Protect the right-hand side of a vehicle's front lid from boxes and tools, with one strip along it. Distances run from the lid's upper bend; y is measured to the right from its middle line.

- The lid is level for 399 mm behind the bend. Ahead of it, it falls at 7° for 494 mm, then runs level for 54 mm. It reaches y 188.
- A raised screw cup, 44 mm across, sits 372 mm behind the bend at y 130.
- On the slope a touch panel, 163 long and 226 wide, is centred 345 mm down on the middle line.
- A switch, 45 × 36 mm, is centred 325 mm down the slope at y 150. Its two screws lie 30 mm above and below its middle and have 5.7 mm heads.
- An antenna foot, 15 mm across, stands 32 mm past the lower bend at y 132.
- Each of these is removed for service with the strip in place.
- 300 a year.

The strip has to share its path with four fittings. I run it 60 mm wide, from y 100 to 160, and cut it round each of them, so that it stays in one piece and is laid in one go.

Its rear end stops at the screw cup's centre and is hollowed to 45 mm across, so it fits round half the cup. The panel's side takes 14 mm off the inner edge. The switch takes a notch out of the outer edge, 72 mm long to clear its screw heads. Between the two a band 16.5 mm wide remains and holds both halves together. A 17 mm hole clears the antenna's foot, and the strip ends 2 mm before the lid does.

The material is 1.5 mm EPDM with adhesive on its back. It bends over both 7° kinks by hand, so it is cut flat and needs no moulding.

The part in CadQuery (millimetres):

```python
"""Right strip."""

import math
import cadquery as cq

SIDES = (-1, 1)  # right, left; x points to the nose, and the origin lies on the floor under the drive axle
KINK = 270
SEAM = 760
DECK = 340
BROW = 280
SLOPE = math.degrees(math.atan2(DECK - BROW, SEAM - KINK))
ON_SLOPE = cq.Plane(origin=(KINK, 0, DECK), xDir=(SEAM - KINK, 0, BROW - DECK), normal=(DECK - BROW, 0, SEAM - KINK))
FRONT_LID = (-129, 814)
STRIP_Y = 130
STRIP_W = 60
STRIP_T = 1.5
BEND_R = 12
CUP_D = 44
CUP_X = -102
DECK_CUPS = [(CUP_X, s * STRIP_Y) for s in SIDES]
ANTENNA = (792, -132)
PANEL_S = 345
PANEL = (163, 226, 9)
BREAKER, BREAKER_CUT, BREAKER_SCREW_SPAN = (325, -150), (46, 37), 60


def window(centre, size, radius, depth=20):
    """A cutter for a rectangular cut-out with round corners, square to the slope."""
    sketch = cq.Sketch().rect(*size).vertices().fillet(radius)
    return cq.Workplane(ON_SLOPE).center(*centre).placeSketch(sketch).extrude(depth, both=True)


def edge_at(x, z):
    """The edge across the strip at x and z."""
    return cq.selectors.NearestToPointSelector((x, s * STRIP_Y, z))


s = -1

# the metal lies on top of the line; its upper corners shift along x to keep the thickness
shift = STRIP_T * math.tan(math.radians(SLOPE / 2))
line = [(FRONT_LID[1] - 2, BROW), (SEAM, BROW), (KINK, DECK), (CUP_X, DECK)]
top = [
    (CUP_X, DECK + STRIP_T),
    (KINK + shift, DECK + STRIP_T),
    (SEAM + shift, BROW + STRIP_T),
    (FRONT_LID[1] - 2, BROW + STRIP_T),
]

strip = (
    cq.Workplane("XZ", origin=(0, s * STRIP_Y, 0))
    .polyline(line + top)
    .close()
    .extrude(STRIP_W / 2, both=True)
)

# inner and outer radii of the two bends
strip = strip.edges(edge_at(KINK, DECK)).fillet(BEND_R)
strip = strip.edges(edge_at(KINK + shift, DECK + STRIP_T)).fillet(BEND_R + STRIP_T)
strip = strip.edges(edge_at(SEAM + shift, BROW + STRIP_T)).fillet(BEND_R)
strip = strip.edges(edge_at(SEAM, BROW)).fillet(BEND_R + STRIP_T)

strip = (
    strip
    .cut(cq.Workplane("XY").pushPoints(DECK_CUPS).circle((CUP_D + 1) / 2).extrude(DECK + 20))
    .cut(window((PANEL_S, 0), (PANEL[0] + 2, PANEL[1] + 2), 4))
    .cut(window(BREAKER, (BREAKER_SCREW_SPAN + 12, BREAKER_CUT[1] + 2), 3))
    .cut(cq.Workplane("XY").pushPoints([ANTENNA]).circle(17 / 2).extrude(DECK + 20))
)

result = strip
```
